A heated die head has to stand exactly 20 mm above a deck, and be exchangeable without losing its alignment. Design the block between them.

Datum: centre of its underside, y away from the operator.

Below the 4 mm deck is a bed with M3 threads at (-6.5, -8.5) and (6.5, 8.5). Its 3 mm dowels at (-6.5, 8.5) and (6.5, -8.5) stand 5 above the deck.

The head's foot is 52 x 25.5. It has M5 clearance holes at (±19.5, 0) and holes for 3 mm dowels at (±19.5, 8).

An RF lead, 2.5 thick, comes up at (0, -3.5). It ends in an M6 x 0.75 bulkhead socket facing +y, 10 up, whose ferrule reaches 8.5 in. The lead may not bend tighter than 7.5 mm.

The tube pushes the head along y with 39 N, 33.5 above the deck. 60 a year.

The push tips the block with 39 x 33.5 = 1,300 N·mm. Heeling on its far edge, that is about 60 N on the farther M3 screw, so two screws are enough and the dowels do the aligning.

I mill an aluminium block, 52 x 25.5 x 20, to match the head's foot. The M3 heads sink 5 mm into the top, where the head covers them. The bed's dowels enter 3.03 mm holes that run right through. The head's own dowels are pressed into 2.98 mm holes, so they stay here when heads are changed. Both pairs are cut in one set-up. The M5 threads are 10 mm deep.

The lead turns inside a pocket milled from below, 8 x 14 and 14 high. From its entry to the ferrule's end there is 7.75 mm, just enough for the bend. The pocket leaves a rear wall of 5.75 mm, which holds the socket's thread.

CAD program (build123d, mm):

```python
"""Riser."""

from build123d import *

PITCH = {2: 0.4, 2.5: 0.45, 3: 0.5, 4: 0.7, 5: 0.8}  # ISO coarse
CLEAR = {2: 2.4, 2.5: 2.9, 3: 3.4, 5: 5.5}
RUN_OUT = 3  # pitches that a blind hole is drilled past its thread
M3_BORE = 6
HEAD_W, HEAD_L, RISER_H = 52, 25.5, 20
FOOT_SCREWS = [(s * 19.5, 0) for s in (-1, 1)]
FOOT_TAP = 10
RISER_SCREWS, DOWELS = [(-6.5, -8.5), (6.5, 8.5)], [(-6.5, 8.5), (6.5, -8.5)]
RISER_SINK = 5
DOWEL_D = 3
DOWEL_DEEP, DOWEL_PRESS, DOWEL_PLAY = 8.5, 0.02, 0.03
HEAD_DOWELS = [(x, 8) for x, _ in FOOT_SCREWS]  # both at the rear, so that the head fits one way only
LEAD_ROOM = (8, 14)
LEAD_ROOM_R = 3.5
LEAD_ROOM_H = 14
SOCKET_Z = 10
SOCKET_D = 6
Z = (0, 0, 1)
NEAR = (0, -1, 0)
DOWN = (0, 0, -1)
UP = (Align.CENTER, Align.CENTER, Align.MIN)


def seat(point, z_dir=Z, x_dir=None):
    return Plane(origin=point, x_dir=x_dir, z_dir=z_dir).location


def level(spots, z):
    return [(x, y, z) for x, y in spots]


def rod(spots, d, length, way=Z, mode=Mode.ADD):
    with Locations(*[seat(p, way) for p in spots]):
        Cylinder(d / 2, length, align=UP, mode=mode)


def drill(spots, d, depth, way=DOWN):
    rod(spots, d, depth, way, Mode.SUBTRACT)


def tap(spots, d, depth, way=DOWN, pitch=None):
    pitch = pitch or PITCH[d]
    drill(spots, d, depth, way)
    drill(spots, d - pitch, depth + RUN_OUT * pitch, way)


def counterbore(spots, d, bore, deep, through, way=DOWN):
    drill(spots, CLEAR[d], through, way)
    drill(spots, bore, deep, way)


with BuildPart() as riser:
    Box(HEAD_W, HEAD_L, RISER_H, align=UP)
    tap(level(FOOT_SCREWS, RISER_H), 5, FOOT_TAP)
    counterbore(level(RISER_SCREWS, RISER_H), 3, M3_BORE, RISER_SINK, RISER_H)
    drill(level(DOWELS, RISER_H), DOWEL_D + DOWEL_PLAY, RISER_H)
    drill(level(HEAD_DOWELS, RISER_H), DOWEL_D - DOWEL_PRESS, DOWEL_DEEP)
    drill(level(HEAD_DOWELS, RISER_H), DOWEL_D - 0.2, DOWEL_DEEP + 1)
    with BuildSketch():
        RectangleRounded(*LEAD_ROOM, LEAD_ROOM_R)
    extrude(amount=LEAD_ROOM_H, mode=Mode.SUBTRACT)
    drill([(0, HEAD_L / 2, SOCKET_Z)], SOCKET_D, HEAD_L / 2, NEAR)

result = riser.part
```
